Eight battery cells, 10.6 kg together, stand in a plastic case on a survey boat, and this part carries them and ties them to the deck. From the middle of the stack, which covers 232 × 135 mm, four M6 screws come up through the case floor at ±85 mm lengthwise and ±79 mm across, each through a 12 mm spacer that holds the part 2 mm off the floor. Round each spacer, between floor and part, lies a rubber ring 20 mm across and 2.5 mm thick. No water may enter along them. Brackets at both ends of the stack need M6 fixings at ±142 and ±62 mm, done up from above. The case is 196 mm wide inside, and has at least 180 mm free lengthwise each way. Wave slam triples the weight. One is needed per boat, 50 a year.

Slam brings the load to about 310 N. The plastic floor should not carry that, so a metal plate spreads it to the four spacers. It is 3 mm 5052-H32, laser cut and left flat.

At 312 × 178 mm it reaches past every fixing and leaves 9 mm to each side wall. Four 8.7 mm holes take self-clinching nuts with closed ends, so a screw from below pulls tight and no water follows its thread. They lie outside the cells' footprint, where the nuts can stand up. Water could still creep in round the outside of a spacer, so the plate squeezes each rubber ring to 2 mm against the floor. Its edge runs 10 mm from the middle of these holes, which just covers the ring. Four 6 mm holes take clinched studs for the end brackets, which are then tightened with a nut from above.

A window of 150 × 80 mm in the middle saves about 95 g. Every cell over it still rests on 27 mm of plate at each end. The holes are drilled in a jig, since clinched parts need round, accurate seats.

The model, in build123d:

```python
"""Pack tray. The cells stand on it."""

from math import radians, tan
from build123d import *

SIDES = (-1, 1)  # port, starboard
UP = (0, 0, 1)
DOWN = (0, 0, -1)
AFT = (1, 0, 0)
ON = (Align.CENTER, Align.CENTER, Align.MIN)
CLINCH_HOLE = {3: 4.2, 6: 8.7}  # self-clinching nuts and standoffs


def tand(a): return tan(radians(a))


BATTERY_Y = 50
PACK_TRAY_T = 3
CELLS = 8
CELL_T = 29
PACK_X = 1290
PACK_Y = BATTERY_Y
PAD_GAP = 2
PACK_END = CELLS * CELL_T / 2 + PAD_GAP
PACK_STUD = 24
PACK_STUD_Y = 62
PACK_STUDS = [(PACK_X + e * (PACK_END + PACK_STUD), PACK_Y + s * PACK_STUD_Y) for e in SIDES for s in SIDES]
PACK_TRAY, PACK_WINDOW, PACK_FEET = (312, 178), (150, 80), (85, 79)
PACK_SCREWS = [(PACK_X + e * PACK_FEET[0], PACK_Y + s * PACK_FEET[1]) for e in SIDES for s in SIDES]


def at(point, toward=UP):
    """The place of a piece whose own z points that way."""
    return Plane(point, z_dir=toward).location


def hole(point, along, d, depth, **more):
    return {"at": tuple(point), "along": tuple(along), "d": d, "depth": depth, **more}


def drill(holes):
    """Takes a table of holes out of the piece that is being built."""
    for h in holes:
        d = h.get("ream", h["d"])
        if "travel" in h:
            with BuildSketch(Plane(h["at"], x_dir=AFT, z_dir=h["along"])) as opening:
                SlotCenterToCenter(h["travel"], d)
            extrude(opening.sketch, h["depth"], mode=Mode.SUBTRACT)
            continue
        with Locations(at(h["at"], h["along"])):
            Cylinder(d / 2, h["depth"], align=ON, mode=Mode.SUBTRACT)
            with Locations((0, 0, h["depth"])):
                Cone(d / 2, 0, d / 2 / tand(59), align=ON, mode=Mode.SUBTRACT)
            if "tap" in h:
                Cylinder(h["tap"] / 2, h["tap_depth"], align=ON, mode=Mode.SUBTRACT)
            if "countersink" in h:
                Cone(h["countersink"] / 2, 0, h["countersink"] / 2, align=ON, mode=Mode.SUBTRACT)


def block(point, size, corner=0, mode=Mode.ADD):
    """A box that stands on that point, with its upright edges rounded."""
    with BuildSketch(Plane(point)) as plan:
        RectangleRounded(*size[:2], corner) if corner else Rectangle(*size[:2])
    with BuildPart(mode=Mode.PRIVATE) as solid:
        extrude(plan.sketch, size[2])
    add(solid.part, mode=mode)


PACK_TRAY_HOLES = [hole((x - PACK_X, y - PACK_Y, PACK_TRAY_T), DOWN, d, PACK_TRAY_T + 1) for d, places in ((CLINCH_HOLE[6], PACK_SCREWS), (6, PACK_STUDS)) for x, y in places]

with BuildPart() as tray:
    block((0, 0, 0), (*PACK_TRAY, PACK_TRAY_T), 8)
    block((0, 0, 0), (*PACK_WINDOW, PACK_TRAY_T), 15, Mode.SUBTRACT)
    drill(PACK_TRAY_HOLES)

result = tray.part
```
